Operators of a small screwdriving machine load four plastic housings at a time. This plate carries the four holders on the machine's table, together with a tray for at least 60 cm³ of loose parts. It must lift off and return to the same place.

From the table's centre:
- The table is 290 mm square and 10 mm thick. Threads M5 run at x -135 to 135 in steps of 45, on the rows y ±90 and ±135.
- Two 5 mm pins stand 9 mm up at x -67.5, y ±90.
- The holders stand at x -27 to 93 and together cover y -104 to 104. Each is held by M4 screws at x 3 and 68, which reach 8 mm into the plate; the rows lie at y ±26 and ±78.

The screwdriver presses with up to 50 N on any housing. The plate should come off with the holders still on it. We build 200 a year.

The plate lies flat on the table, so the 50 N is plain pressure and strength hardly matters. Phenolic laminate is light, takes M4 threads and won't scratch housings. It is milled from above, then drilled and tapped in a jig.

Screws under the holders couldn't be reached, which leaves the tray side. Four M5 screws sit at x -90 and -45, y ±90, with heads sunk 7 mm. The plate measures 228 x 212 mm and reaches from x -130 to 98.

One pin enters a 5.02 mm hole. The other enters a slot that is 2 mm longer in y, so the pins' spacing can't jam the plate while its angle stays fixed.

At 15 mm thickness, 8 mm remain under the screw heads. The tray, 58 x 128 mm and 11 mm deep, holds about 80 cm³ over a 4 mm floor.

The model, in build123d:

```python
"""Fixture plate."""

from math import radians, tan
from build123d import *

def grid(xs, ys):
    return [(x, y) for x in xs for y in ys]


def shifted(points, x, y):
    return [(a + x, b + y) for a, b in points]


PITCH = {3: 0.5, 4: 0.7, 5: 0.8, 6: 1, 8: 1}
CLEARANCE = {3: 3.4, 4: 4.5, 5: 5.5, 6: 6.6}
COUNTERBORE = {3: 6.2, 4: 7.5, 5: 9.5, 6: 11}
DRILL_POINT = 118
LEAD_IN = 0.4
DOWEL_PLAY = 0.02
FIXTURE_W, FIXTURE_T, FIXTURE_XS = 212, 15, (-130, 98)
FIXTURE_SCREWS, FIXTURE_DOWELS, FIXTURE_SINK = grid((-90, -45), (-90, 90)), grid([-67.5], (-90, 90)), 7
TRAY, TRAY_X = (58, 128), -88
NEST_PITCH = 52
NEST_X = 33
NEST_YS, NEST_SCREWS = [NEST_PITCH * (k - 1.5) for k in range(4)], grid((-30, 35), [0])
NEST_HOLES = [p for y in NEST_YS for p in shifted(NEST_SCREWS, NEST_X, y)]
CUT = Mode.SUBTRACT


def on(face, level, points):
    """Seats on the face that looks along "+x", "-y" ... at that level; the points give the two other coordinates."""
    k = "xyz".index(face[1])
    normal = [int(face[0] + "1") * (i == k) for i in range(3)]
    return [Plane((*p[:k], level, *p[k:]), z_dir=normal).location for p in points]


def block(xs, ys, zs, mode=Mode.ADD, radius=0, along=Axis.Z):
    """A pad or pocket between limits; a single number is a width about the origin. Its edges along one axis may be rounded."""
    spans = [sorted(s) if isinstance(s, tuple) else (-s / 2, s / 2) for s in (xs, ys, zs)]
    box = Solid.make_box(*(b - a for a, b in spans), Plane(tuple(a for a, _ in spans)))
    add(box.fillet(radius, box.edges().filter_by(along)) if radius else box, mode=mode)


def turned(profile, seats=(Location(),), mode=Mode.ADD):
    """Revolves a profile of (radius, z), closed along the axis, at each seat."""
    points = dict.fromkeys([(0, profile[0][1]), *profile, (0, profile[-1][1])])
    with Locations(*seats):
        add(Solid.revolve(Face(Wire.make_polygon([(r, 0, z) for r, z in points])), 360, Axis.Z), mode=mode)


def drill_end(d, depth, blind):
    return [(d / 2, -depth), (0, -depth - blind * d / 2 / tan(radians(DRILL_POINT / 2)))]


def reamed(seats, d, depth, blind=False):
    """A fitted hole with a lead-in; a blind one is drilled on past the reamer."""
    pilot = round(d - 0.2, 1)
    end = [(pilot / 2, -depth), *drill_end(pilot, depth + 1, True)] if blind else []
    turned([(d / 2 + LEAD_IN, 0), (d / 2, -LEAD_IN), (d / 2, -depth), *end], seats, CUT)


def tapped(seats, m, depth, blind=False):
    """A thread; a blind one is drilled three pitches deeper."""
    core = m - PITCH[m]
    end = [(core / 2, -depth), *drill_end(core, depth + 3 * PITCH[m], True)] if blind else []
    turned([(m / 2, 0), (m / 2, -depth), *end], seats, CUT)


def cleared(seats, m, depth, sink=0):
    """A clearance hole, counterbored if the head is sunk."""
    head = [(COUNTERBORE[m] / 2, 0), (COUNTERBORE[m] / 2, -sink)] if sink else []
    turned([*head, (CLEARANCE[m] / 2, -sink), (CLEARANCE[m] / 2, -depth)], seats, CUT)


with BuildPart() as plate:
    block(FIXTURE_XS, FIXTURE_W, (0, FIXTURE_T), radius=3)
    with BuildSketch(Plane.XY.offset(FIXTURE_T)), Locations((TRAY_X, 0)):
        RectangleRounded(*TRAY, 9)
    extrude(amount=-11, mode=CUT)
    cleared(on("+z", FIXTURE_T, FIXTURE_SCREWS), 5, FIXTURE_T, sink=FIXTURE_SINK)
    reamed(on("-z", 0, FIXTURE_DOWELS[:1]), 5 + DOWEL_PLAY, FIXTURE_T)  # a hole and a slot locate it on the table's dowels
    with BuildSketch(), Locations(FIXTURE_DOWELS[1]):
        SlotCenterToCenter(2, 5 + DOWEL_PLAY, rotation=90)
    extrude(amount=FIXTURE_T, mode=CUT)
    tapped(on("+z", FIXTURE_T, NEST_HOLES), 4, FIXTURE_T)

result = plate.part
```
